- Carries heat from the underside of a circuit board to a metal cooler, in a small box with air slots.
- Gap between the two faces: 1.2 mm nominal, and it varies with the tolerances of the box.
- Cooler's face: 39.6 x 21 mm, flat bare aluminium, under the middle of the board.
- The board's underside carries live tracks. Two legs of the USB socket are soldered into holes over the cooler, 4.8 mm apart and 2.65 mm inside one of its long edges. The board is 1.6 mm thick.
- Heat: up to about 1.7 W. The board may reach some 60 °C.
- The box's screws close the gap. The board is held only near its corners, so it mustn't be pushed hard.
- Quantity: 10,000 a year.

The gap varies, one face is bare metal and the other has live tracks. That asks for a soft filler that insulates: a ceramic-filled silicone sheet, die cut, since the part is only a flat outline.

At 1.5 mm thick it is squeezed by 0.3 mm, or 20 per cent, in the nominal gap. It therefore still touches both faces if the gap opens by a tenth or two. A very soft grade keeps the push on the board low.

The USB socket's two legs lie 2.15 mm inside the pad's long edge. A sharp end that stands out there could pierce the soft sheet and touch the bare cooler, so the legs must end within the board's 1.6 mm or be trimmed flush before the pad is laid.

The outline is 36 x 20 mm, inside the cooler's 39.6 x 21 mm, which leaves 1.8 mm one way and 0.5 mm the other for laying it by hand. Corners of 2 mm radius keep it from lifting there. Even with a modest 1 W/m·K, 1.7 W through 1.2 mm and 720 mm² costs only about 3 °C.

The part in CadQuery (millimetres):

```python
"""Thermal pad."""

import cadquery as cq

THERMAL_PAD = (36, 20, 1.5)

result = (
    cq.Workplane("XY")
    .box(*THERMAL_PAD, centered=(True, True, False))
    .edges("|Z")
    .fillet(2)
)
```
